An owner turns this knob, often in gloves, to set a robotic mower's cutting height in nine positions 40° apart; it sits outdoors in a round well, 46 mm in radius and 19 mm deep. Taking the well's floor as zero, an 8 mm shaft with a flat 3 mm from its axis, facing 0°, ends at +7 and has an M4 thread in its end; a drain tube of 16 mm bore surrounds it below the floor. A fixed rib 5.5 mm high stands on the floor at 90°, 38 mm from the axis and 20° wide, and must end the turn at 160° either way from the middle, even when someone forces it with 3 N m; a pointer on the rim lies at 270°, and 150,000 knobs are needed a year.

Sun and rain call for ASA, and injection moulding gives grip, hub and marks in one piece. The knob is 90.6 mm across at its foot and 0.7 mm clear of the well there, so little grass gets past. Two scoops 10 mm deep leave a bar 16 mm wide across the middle, which a gloved hand can grip. Without a drain, each scoop holds about 15 ml of rain, so a 5 mm hole in the middle of its floor empties it into the well and its drain tube. The last 2 mm or so of water may cling until the mower moves. Short clippings can fall through too; they are cleared with the knob off, which takes one screw.

A hub reaches 8 mm below the well's floor, inside the drain tube, so the flatted bore gets 15 mm of shaft. One M4 screw holds the knob from above.

The end stop is a rib under one end of the bar, also 20° wide; the two ribs together take 40° and leave 320° of turn. At 38 mm radius, 3 N m makes 79 N. The torque passes from rib to rib, and the shaft is left with the side push alone. Walls are 2.2 mm, and the scoops are matched underneath. Round the hub they thicken, to 4.4 mm beside the screw's head, where the bar's sides may show a sink mark. Nine shallow ticks in the top, 40° apart, meet the pointer one after another; they carry no figures, so the owner counts from an end stop.

The part in CadQuery (millimetres):

```python
"""Height knob. Its z counts from the ground, so the well's floor lies at z = 266."""

import math
import cadquery as cq

DRAFT = 1.0
FINE_DRAFT, PIN_DRAFT = 0.6, 0.55  # on guides and ribs; in bores that fit
KNOB_TURN = 320
CAP_WELL_Z = 266
KNOB_R, KNOB_Z, KNOB_TOP_Z, KNOB_BAR, SCOOP_R, SCOOP_DEPTH = 45.3, 267, 284.5, 16, 38, 10
STOP_RIB_R, DETENTS = 38, 9
SHAFT_D, SHAFT_FLAT = 8, 3  # the flat counts from the axis
SHAFT_TOP_Z = 273
KNOB_HUB_Z = 258


def slope(angle):
    return math.tan(math.radians(angle))


def polar(radius, angle):
    return radius * math.cos(math.radians(angle)), radius * math.sin(math.radians(angle))


def turned(points):
    """A section of (radius, z), revolved about z."""
    return cq.Workplane("XZ").polyline(points).close().revolve(360, (0, 0, 0), (0, 1, 0))


def post(d, root, tip, draft=DRAFT):
    """A round boss or core pin along z, d across at its root and narrower at its tip."""
    return turned([(0, root), (d / 2, root), (d / 2 - abs(tip - root) * slope(draft), tip), (0, tip)])


def cored(d, z0, z1, flat):
    """A moulded bore, d across at z1 and wider toward z0; a flat lies on its +x side."""
    widening = abs(z1 - z0) * slope(PIN_DRAFT)
    bore = turned([(0, z0), (d / 2 + widening, z0), (d / 2, z1), (0, z1)])
    beyond_flat = (
        cq.Workplane("XZ")
        .polyline([(flat, z1), (flat + widening, z0), (d, z0), (d, z1)])
        .close()
        .extrude(d, both=True)
    )
    return bore.cut(beyond_flat)


def scoops(more):
    """The two finger scoops of the knob, that much larger all round."""
    radius, corner, x = SCOOP_R + more, 4 + more, KNOB_BAR / 2 - more
    y = math.sqrt((radius - corner) ** 2 - (x + corner) ** 2)
    end_x, end_y = polar(radius, math.degrees(math.atan2(y, x + corner)))
    scoop = (
        cq.Workplane("XY", origin=(0, 0, KNOB_TOP_Z))
        .moveTo(x, y)
        .lineTo(x, -y)
        .tangentArcPoint((end_x, -end_y), relative=False)
        .threePointArc((radius, 0), (end_x, end_y))
        .tangentArcPoint((x, y), relative=False)
        .close()
        .extrude(-(SCOOP_DEPTH + more), taper=10)
    )
    return scoop.union(scoop.rotate((0, 0, 0), (0, 0, 1), 180))


t = 2.2
knob = post(2 * KNOB_R, KNOB_Z, KNOB_TOP_Z).faces(">Z").edges().fillet(1.2)
knob = (
    knob.cut(post(2 * (KNOB_R - t), KNOB_Z, KNOB_TOP_Z - t))
    .union(scoops(t))
    .union(post(13.4, KNOB_TOP_Z - 1, KNOB_HUB_Z, FINE_DRAFT))
    .cut(scoops(0))
)

# a drain through the middle of each scoop's floor, into the well
drain = post(5, KNOB_TOP_Z - SCOOP_DEPTH + 0.5, KNOB_TOP_Z - SCOOP_DEPTH - t - 0.5)
drain_x = (KNOB_BAR / 2 + SCOOP_R) / 2
knob = knob.cut(drain.translate((drain_x, 0, 0))).cut(drain.translate((-drain_x, 0, 0)))

screw_hole = cq.Workplane("XY", origin=(0, 0, SHAFT_TOP_Z)).circle(4.5 / 2).extrude(KNOB_TOP_Z - SHAFT_TOP_Z)
knob = (
    knob.cut(cored(SHAFT_D + 0.12, KNOB_HUB_Z, SHAFT_TOP_Z, SHAFT_FLAT + 0.06))
    .cut(screw_hole)
    .cut(post(9, KNOB_TOP_Z, SHAFT_TOP_Z + 3))
)

# the rib that meets the fixed rib on the well's floor; it narrows downward
z0, z1 = CAP_WELL_Z + 0.6, KNOB_TOP_Z - 1
half, foot, lean = (360 - KNOB_TURN) / 4, 0.9, (z1 - z0) * slope(FINE_DRAFT)
wedge = (
    cq.Workplane("XY", origin=(0, 0, z0))
    .polyline([polar(STOP_RIB_R + 4 * way, -90 + side * half) for way, side in ((-1, -1), (1, -1), (1, 1), (-1, 1))])
    .close()
    .extrude(z1 - z0, taper=-FINE_DRAFT)
)
ring = turned([
    (STOP_RIB_R - foot, z0),
    (STOP_RIB_R + foot, z0),
    (STOP_RIB_R + foot + lean, z1),
    (STOP_RIB_R - foot - lean, z1),
])
knob = knob.union(wedge.intersect(ring).cut(scoops(0.5)))

# a tick for each 5 mm of cutting height
ticks = (
    cq.Workplane("XY", origin=(0, 0, KNOB_TOP_Z))
    .polarArray(SCOOP_R + 3.2, -90, 360, DETENTS)
    .rect(4, 1.4)
    .extrude(-0.4)
)
result = knob.cut(ticks)
```
